Inside a robot joint, this plate holds the front end of a motor shaft true to the reducer while the shaft turns at 2420 rpm and pushes with up to 282 N either way, besides a spring's steady 130 N toward the reducer, and it keeps the reducer's grease from the motor. From the housing's face at z = 0 (negative toward the reducer), it sits in a 142 mm bore, whose end face reaches in to 116 mm, the reducer's brim presses on it at z −5 with twelve M5 screws on 132 mm and a 3 mm dowel on the same circle, the shaft's bearing (62 mm outside, 12 mm wide) lies from z −15.5 to −3.5, and a 58 mm shaft seal from z −21 to −17. Round the hub the reducer's cup leaves 79.6 mm, and the shaft's head spins at z −22; 2,000 a year.

What counts is that bearing and reducer share one centre. I turn the plate from 6061-T6 bar, with the rim only 0.01 mm under the housing's bore and the bearing's seat 0.01 mm under the bearing.

The flange is 5 mm thick, and a 72 mm hub reaches into the reducer's cup, 3.8 mm clear of it all round and 1 mm short of the spinning head. Inside, a 1.5 mm rib parts seal from bearing and takes the push one way. The other way a bevelled circlip takes it, and wedges out the end play. Its groove lies within the flange, where the metal is thickest.

On the housing's side a groove 1.16 mm deep holds an O-ring of 1.5 mm cord. It lies inside the screw circle, so grease can't reach the motor round the rim.

CAD program (build123d, mm):

```python
"""Large front plate. The housing's face, z = 0 in the brief, lies at z = -24.5 here; the reducer is toward -z in both."""

import math
from collections import namedtuple
from functools import cache
from build123d import *

LEAD = 0.5  # lead-in chamfers
CLOSE_PLAY = 0.01
SEAT = 0.01
GROOVE_DEPTH = 0.77
HEAD_SINK = 0.2
BAND_STEP = 1.5
DOWEL_WAY = 3.3
SEAM_GAP, SINK = 0.5, 2  # air at a turning seam; how far a spigot passes its socket's shoulder
PILOT, REAR_PILOT, REAR_PLATE_T, REAR_BOSS = 2, 2.5, 5.5, 2.5
SHAFT_SEAL_W = 4
SEAL_RIB = 1.5
GUSSET = 0.6
CLIP_EDGE = 1.5
CLIP_BEVEL = 15
CLIP_UNDER = 0.2
FACE_GROOVE_SPARE = 0.5
BRAKE_SINK = 0.5
BOARD_T = 1.6
PAD_FITTED = 0.8
HEAT_PLATE_H = 6
HEAT_LAND = 8
TIE_DOWN = 3
POST_Y = 10.5
RING_RISE = 4
SENSOR_GAP = 1.4
SENSOR_PLUG_IN = 4.5
TRUNK_WIRE, WRIST_WIRE = 2.3, 1.5  # the harness: 2 and 0.75 mm2, finest-stranded, in FEP
POSTS = {TRUNK_WIRE: ("Trunk", 22), WRIST_WIRE: ("Wrist", 17)}  # the cable posts' names and lengths
SKIRT = 1.8
Seat = namedtuple("Seat", "kind x y turn drop")
CLEAR = {2: 2.4, 2.5: 2.9, 3: 3.4, 4: 4.5, 5: 5.5, 6: 6.6, 8: 9}
BEARINGS = {6701: (12, 18, 4), 6703: (17, 23, 4), 6705: (25, 32, 4), 6804: (20, 32, 7), 6805: (25, 37, 7), 6806: (30, 42, 7), 6807: (35, 47, 7), 6907: (35, 55, 10), 6908: (40, 62, 12)}


def sin(angle):
    return math.sin(math.radians(angle))


def cos(angle):
    return math.cos(math.radians(angle))


def tan(angle):
    return math.tan(math.radians(angle))


def circle(d, count, first=0.0):
    """Evenly spaced points on a pitch circle."""
    return [(d / 2 * cos(first + 360 * k / count), d / 2 * sin(first + 360 * k / count)) for k in range(count)]


class Size:
    """One size of joint: its named sizes, and the stations along its axis that follow from them."""

    def __init__(j, name, **sizes):
        j.name = name
        vars(j).update(sizes)
        j.front, j.rear, j.tail = BEARINGS[j.front_bearing], BEARINGS[j.rear_bearing], BEARINGS[j.tail_bearing]
        j.neck, j.nose_d, j.tube_d = j.seam - SEAM_GAP, j.nose_seal[0], j.tail[0] + 1
        j.rear_bore, j.chamber_d = j.stator_d - 3, j.d - 2 * j.wall
        j.deck_d, j.tube_seat = j.chamber_d - 2.5, j.tube_d + 2
        j.z_rim = j.rim + SKIRT / cos(j.rim_tilt)  # the housing's rim, inside the cap's bead
        j.z_socket = -j.face - j.seam  # the shoulder of the link that the output carries
        j.z_flange = j.z_socket - SINK
        j.z_collar = -j.face + j.seal_w + 1
        j.z_gear = j.z_collar - PILOT
        j.z_cross = j.z_gear + j.spline_w
        j.z_plate = j.z_gear + j.gear_w
        j.z_shelf = j.z_plate + j.plate_t
        j.z_clip = j.z_shelf - CLIP_EDGE - j.clip_t
        j.z_front = j.z_clip - j.front[2]  # the front bearing, between its rib and its circlip
        j.z_hub = j.z_front - SEAL_RIB - SHAFT_SEAL_W
        j.z_stack = j.z_shelf + 0.5 + j.coil
        j.z_pilot = j.z_stack + j.stack + j.coil + 0.5
        j.z_rear = j.z_pilot - REAR_BOSS  # the rear bearing reaches in between the coils' heads
        j.z_deck = j.z_pilot + REAR_PILOT
        j.z_brake = j.z_deck + REAR_PLATE_T
        j.z_recess, j.z_hub_seat = j.z_brake - BRAKE_SINK, j.z_brake + 5.5  # where the brake and the motor's code ring stand
        j.z_tail = j.z_brake + j.brake_w - 0.5
        j.z_code = j.z_brake + j.brake_w + RING_RISE
        j.z_encoder = j.z_code + SENSOR_GAP
        j.z_heat = j.z_encoder + BOARD_T
        j.z_guide = j.z_heat + 0.5  # the tail bearing
        j.z_drive = j.z_heat + HEAT_PLATE_H
        j.z_pad = j.z_drive - PAD_FITTED
        j.z_top = j.z_drive + BOARD_T
        j.z_web = j.z_gear - j.web
        j.z_head = j.z_web - 1.5  # the output tube's head
        j.z_nose_seal = j.z_gear - j.nose_seal[2]
        j.link_seat = j.neck_d / 2 - j.link_m - HEAD_SINK  # the radius at which the link screws bear
        j.link_grip = j.link_seat - j.spigot_d / 2
        j.band_d, j.code_hub = j.neck_d + BAND_STEP, j.tail_d + 5.5
        j.link_angles = [(k + 0.5) * 360 / j.link_n for k in range(j.link_n)]
        j.dowel_at = circle(j.dowel_pcd, 1, 90 + 90 / j.link_n)[0]
        j.gear_holes, j.gear_dowel = circle(j.gear_pcd, j.gear_n, 180 / j.gear_n), circle(j.gear_pcd, 1, 180)
        j.output_holes = circle(j.output_pcd, j.link_n)
        j.wave_holes = circle(j.wave_pcd, 4, 45)
        j.pillars = circle(j.pillar_pcd, j.pillar_n, 180 / j.pillar_n)
        j.plate_holes, j.plate_dowel = circle(j.plate_pcd, j.pillar_n, 180 / j.pillar_n + j.plate_turn), circle(j.plate_pcd, 1, 120)
        j.encoder_holes = [circle(j.pillar_pcd, 1, turn)[0] for turn in j.encoder_ears]
        j.brake_holes = circle(j.brake_d - 7, 3, 60)
        j.earth_at = circle(j.deck_d - 8.5, 1, j.earth_turn)[0]  # beyond the boards' flat, where a key reaches it
        j.post_at = circle(j.deck_d - 8.5, 1, math.degrees(math.asin(2 * POST_Y / (j.deck_d - 8.5))))[0]
        j.z_tie = j.z_brake + POSTS[j.wire][1] - TIE_DOWN
        rows = sorted({round(x) for x, _ in j.pillars})
        j.cap_pillars = [j.cap_pillar[rows.index(round(x))] for x, _ in j.pillars]  # longer where the cap is higher
        j.board_d, j.encoder_d, j.heat_rim = j.pillar_pcd + 7.8, j.motor_code + 4, j.pillar_pcd - HEAT_LAND
        j.sensor_plug_x = j.encoder_d / 2 - SENSOR_PLUG_IN


LARGE = Size(
    "Large", d=151, port_d=149, blend=7, face=76.5, seam=13, blue_w=8, band_w=26.5, rim=55, rim_tilt=18.5, cap_top=86, cap_edge=11, pillar_n=6, pillar_pcd=132,
    wall=4, cap_wall=2.5, glide_t=1.4, neck_d=146, spigot_d=125, spigot_play=0.08, throat_d=106, throat_t=5, cord=1.5, link_m=6, link_n=12, link_len=16, link_at=6, dowel_pcd=115,
    seal_d=145, seal_w=6, pocket_d=84, web=10, gear=32, ratio=120, gear_d=142, gear_w=42, spline_d=110, spline_w=14, flex_d=81, race_d=117, brim=4,
    gear_m=5, gear_n=12, gear_pcd=132, gear_len=45, output_m=5, output_pcd=100, output_len=35, output_grip=12, wave_m=4, wave_pcd=42, wave_len=16,
    plate_t=5, hub_d=72, plate_ring=120, clip_t=2, clip_w=5.5, clip_groove=65, front_bearing=6908, rear_bearing=6807, tail_bearing=6705, shaft_seal=(50, 58, SHAFT_SEAL_W), nose_seal=(32, 42, 4), head_d=52, shaft_bore=28, flats=32.5, tail_d=32, tube_bore=22,
    stator_d=115, stator_bore=72, stack=30, coil=6, plate_m=4, plate_pcd=126, plate_turn=15, plate_len=14, brake_d=88, brake_w=18, brake_m=3, brake_len=20,
    motor_code=86, output_code=55.5, encoder_ears=(60, 180, 300), board_bore=19, flat_x=61, lead_x=66, wire=TRUNK_WIRE, tube_wire=TRUNK_WIRE, motor_wire=3, swing=(80, 17, 0.2), crown=18.5, signal_arch=(20.5, 0), earth_turn=18.5, cap_pillar=(13, 19, 25),
    plugs={"port": Seat("Trunk plug", 27.5, 2, 0, 3), "tube": Seat("Trunk plug", 42, 22, 180, None), "motor": Seat("Power plug 6", 26, -16.5, 0, -14), "port signal": Seat("Signal plug", 51, 16, 0, 8.5),
           "tube signal": Seat("Signal plug", 24, 35, 0, None), "brake": Seat("Brake plug", 46.5, -30.5, 0, -26.5), "thermistor": Seat("Thermistor plug", 40, -29.5, 0, -24.5), "encoder": Seat("Encoder plug", 51, 26.5, 0, 12)},
    windows=[(20, 50, -34, 39), (44, 53.5, 10, 31.5)], rim_gap=36,
    rated=281, peak=450, motor_nm=(3.2, 5.0), amps=25, brake_nm=4, waves=4, preload=130,
    grams=dict(flexspline=230, spline=420, wave=260, outer=820, inner=760, stator=1020, rotor=330, brake=520, disc=45, motor_code=70, output_code=28, seal=45))
SMALL = Size(
    "Small", d=85, port_d=84, blend=8, face=56, seam=9.5, blue_w=4.5, band_w=19, rim=34, rim_tilt=22, cap_top=61, cap_edge=11, pillar_n=3, pillar_pcd=69,
    wall=3, cap_wall=2, glide_t=1, neck_d=81.5, spigot_d=68, spigot_play=0.05, throat_d=50, throat_t=3.5, cord=1, link_m=4, link_n=8, link_len=10, link_at=4.5, dowel_pcd=59,
    seal_d=81, seal_w=4, pocket_d=43, web=8, gear=17, ratio=100, gear_d=79, gear_w=26.5, spline_d=60, spline_w=6.5, flex_d=43, race_d=65, brim=3,
    gear_m=3, gear_n=8, gear_pcd=73, gear_len=30, output_m=3, output_pcd=54, output_len=20, output_grip=8, wave_m=2.5, wave_pcd=23.5, wave_len=8,
    plate_t=3, hub_d=40.5, plate_ring=64, clip_t=1.5, clip_w=3.3, clip_groove=39, front_bearing=6805, rear_bearing=6804, tail_bearing=6701, shaft_seal=(30, 37, SHAFT_SEAL_W), nose_seal=(17, 23, 3), head_d=32, shaft_bore=14, flats=18, tail_d=17.5, tube_bore=10,
    stator_d=60, stator_bore=35, stack=16, coil=4, plate_m=3, plate_pcd=68, plate_turn=30, plate_len=12, brake_d=50, brake_w=13, brake_m=2.5, brake_len=16,
    motor_code=55.5, output_code=34, encoder_ears=(90, 270), board_bore=13, flat_x=27, lead_x=34, wire=WRIST_WIRE, tube_wire=WRIST_WIRE, motor_wire=WRIST_WIRE, swing=(42.5, 7.5, 0.55), crown=18.5, signal_arch=(16, 0), earth_turn=32, cap_pillar=(13, 18),
    plugs={"port": Seat("Bus plug", 23.3, 5, 180, 5), "tube": Seat("Bus plug", 14.2, 0, 0, None), "motor": Seat("Wrist motor plug", 22.5, -8, 0, -6), "port signal": Seat("Signal plug", 21.5, 15.5, 0, 11),
           "tube signal": Seat("Signal plug", 13.7, 10.3, 0, None), "brake": Seat("Brake plug", 22.5, -19, 0, -13), "thermistor": Seat("Thermistor plug", 16.5, -20.5, 0, -10.5), "encoder": Seat("Encoder plug", 15.5, 20.5, 0, 12)},
    windows=[(11, 35, -24, 25)], rim_gap=None,
    rated=40, peak=70, motor_nm=(0.55, 0.95), amps=6, brake_nm=0.6, waves=3, preload=90,
    grams=dict(flexspline=45, spline=70, wave=40, outer=190, inner=170, stator=185, rotor=45, brake=125, disc=10, motor_code=33, output_code=12, seal=12))
DOWN = (Align.CENTER, Align.CENTER, Align.MAX)


def chamfered(corners):
    """The corners (d, z) or (d, z, chamfer) of a half section, as points (r, z)."""
    plain, points = [Vector(c[0] / 2, c[1]) for c in corners], []
    for k, corner in enumerate(corners):
        ways = [plain[k - 1], plain[(k + 1) % len(plain)]] if len(corner) > 2 else []
        points += [plain[k] + (way - plain[k]).normalized() * corner[2] for way in ways] or [plain[k]]
    return [(p.X, p.Y) for p in points]


def section(corners):
    """A half section in the XZ plane, to revolve about Z."""
    return Face(Wire.make_polygon([(r, 0, z) for r, z in chamfered(corners)]))


def ring(bore, d, z0, z1):
    return section([(bore, z0), (d, z0), (d, z1), (bore, z1)])


def on_face(points, z, up=True):
    """Places on a face square to Z, their z axes pointing out of it."""
    return [Pos(x, y, z) * Rot(0 if up else 180, 0, 0) for x, y in points]


def drill(places, d, depth):
    with Locations(*places):
        Cylinder(d / 2, depth, align=DOWN, mode=Mode.SUBTRACT)


def front_plate_section(j):
    seal, rib, z = j.shaft_seal[1], j.shaft_seal[1] - 2, j.z_hub + SHAFT_SEAL_W
    return [(seal, j.z_hub, LEAD), (j.hub_d, j.z_hub, LEAD), (j.hub_d, j.z_plate, GUSSET), (j.gear_d - CLOSE_PLAY, j.z_plate), (j.gear_d - CLOSE_PLAY, j.z_shelf, 2 * LEAD),
            (j.front[1] - SEAT, j.z_shelf, LEAD), (j.front[1] - SEAT, j.z_front), (rib, j.z_front), (rib, z), (seal, z)]


def clip_flank(j, d):
    """The bevelled flank of the circlip's groove at this diameter, as a corner."""
    return d, j.z_clip + j.clip_t - (d - j.front[1]) / 2 * tan(CLIP_BEVEL)


def clip_groove_section(j):
    inside = j.front[1] - 1
    return [(inside, j.z_clip - CLIP_UNDER), (j.clip_groove, j.z_clip - CLIP_UNDER), clip_flank(j, j.clip_groove), clip_flank(j, inside)]


def plate_groove(j):
    """The groove of the O-ring that seals the front plate on its shelf, inside the gear's screws: middle diameter, width, depth."""
    return j.plate_ring + j.cord, j.cord + FACE_GROOVE_SPARE, GROOVE_DEPTH * j.cord


@cache
def make_front_plate(j):
    middle, width, depth = plate_groove(j)
    with BuildPart() as plate:
        revolve(section(front_plate_section(j)), Axis.Z)
        revolve(section(clip_groove_section(j)), Axis.Z, mode=Mode.SUBTRACT)
        revolve(ring(middle - width, middle + width, j.z_shelf - depth, j.z_shelf), Axis.Z, mode=Mode.SUBTRACT)
        drill(on_face(j.gear_holes, j.z_shelf), CLEAR[j.gear_m], j.plate_t)
        drill(on_face(j.gear_dowel, j.z_shelf), DOWEL_WAY, j.plate_t)
        if j is SMALL:  # so near the rim, the dowel's way is an open notch
            with Locations(*on_face(j.gear_dowel, j.z_plate)):
                Box(j.gear_d - j.gear_pcd, DOWEL_WAY, j.plate_t, align=(Align.MAX, Align.CENTER, Align.MIN), mode=Mode.SUBTRACT)
    return plate.part


result = make_front_plate(LARGE)
```
